- A leaning arm at the foot of a couch carries a traction unit. This is its side member on the operator's side; a second member stands opposite.
- Datum: floor, the couch's centre line, and the upright face of the flange on which the arm stands.
- It starts on that face, 88 mm up and 225 mm off centre. It ends under a level head plate, 715 mm up, 105 mm off centre and 565 mm out from the flange. Both joints are welded.
- Thin cover panels are screwed to its upper and lower faces and taken off for service.
- Worst load: a cord pulls the arm toward the couch with 981 N, 857 mm above the floor and 405 mm off centre on this member's side.
- 400 a year.

The end points fix the lean at 48° and the splay at about 8°. What is left to choose is the section, and bending toward the couch decides it. So the tube stands on edge: 30 × 60 × 3 in S355.

The off-centre pull loads this side more. By the lever rule it takes about 1.45 times the whole moment, some 1000 N m near the root. At the first screw hole, where the walls are weakened, that gives about 170 MPa, under half the yield strength.

Both ends are compound mitres: one lies flat on the flange, the other flat under the head, so the welds have no gaps to fill. A saw with a swivelling head cuts them, with the tube on its 60 mm side and rolled on a wedge: for the root the head stands 48.5° from square and the tube is rolled by 7.2°, for the top 42.6° and 8.9° the other way. The length along the axis is 852 mm.

Holes of 6 mm at 90, 430 and 770 mm go through both wide-set walls in one drilling and take M4 rivet nuts for both panels. The tube is powder coated with the arm.

The model, in FreeCAD:

```python
"""Near arm tube, on the operator's side. It is drawn lying along X: the origin is where its axis meets the flange's face, and Z points out of its upper face."""

import math
import FreeCAD as App
import Part
from FreeCAD import Vector

DEEP_TUBE = (30, 60, 3)
RIVET_NUT_HOLE = 6
ARM_ANGLE, ARM_ROOT_Z, ARM_TOP_Z = 48, 88, 715
ARM_Y = (225, 105)  # side tubes at the root and at the top
ARM_RUN = (ARM_TOP_Z - ARM_ROOT_Z) / math.sin(math.radians(ARM_ANGLE))
ARM_TAPER = math.degrees(math.atan2(ARM_Y[0] - ARM_Y[1], ARM_RUN))
ARM_PANEL_SCREWS = (90, 430, 770)  # along a side tube


def rounded_bar(w, h, radius, start, length):
    """A solid bar along X, centred on the axis, with its long edges rounded."""
    bar = Part.makeBox(length, w, h, Vector(start, -w / 2, -h / 2))
    return bar.makeFillet(radius, [e for e in bar.Edges if e.BoundBox.XLength > length / 2])


def tube(section, length, holes, start, end):
    """A box section from x = 0 to length. holes: (diameter, x places), through both z walls. start, end: outward normals of slanted cuts."""
    w, h, wall = section
    spare = 2 * max(w, h)
    outer = rounded_bar(w, h, 2 * wall, -spare, length + 2 * spare)
    inner = rounded_bar(w - 2 * wall, h - 2 * wall, wall, -spare, length + 2 * spare)
    part = outer.cut(inner)
    for x, normal in ((0, start), (length, end)):
        waste = Part.makeBox(4 * spare, 4 * spare, 2 * spare, Vector(-2 * spare, -2 * spare, 0))
        waste.Placement = App.Placement(Vector(x, 0, 0), App.Rotation(Vector(0, 0, 1), normal))
        part = part.cut(waste)
    d, places = holes
    for x in places:
        part = part.cut(Part.makeCylinder(d / 2, spare, Vector(x, 0, -spare / 2)))
    return part


# X up the side tube, Z out of its upper face
axes = App.Rotation(Vector(0, 1, 0), -ARM_ANGLE) * App.Rotation(Vector(0, 0, 1), ARM_TAPER)
root, top = [axes.inverted().multVec(n) for n in (Vector(-1, 0, 0), Vector(0, 0, 1))]

result = tube(DEEP_TUBE, math.hypot(ARM_RUN, ARM_Y[0] - ARM_Y[1]), (RIVET_NUT_HOLE, ARM_PANEL_SCREWS), root, top)
Part.show(result)
```
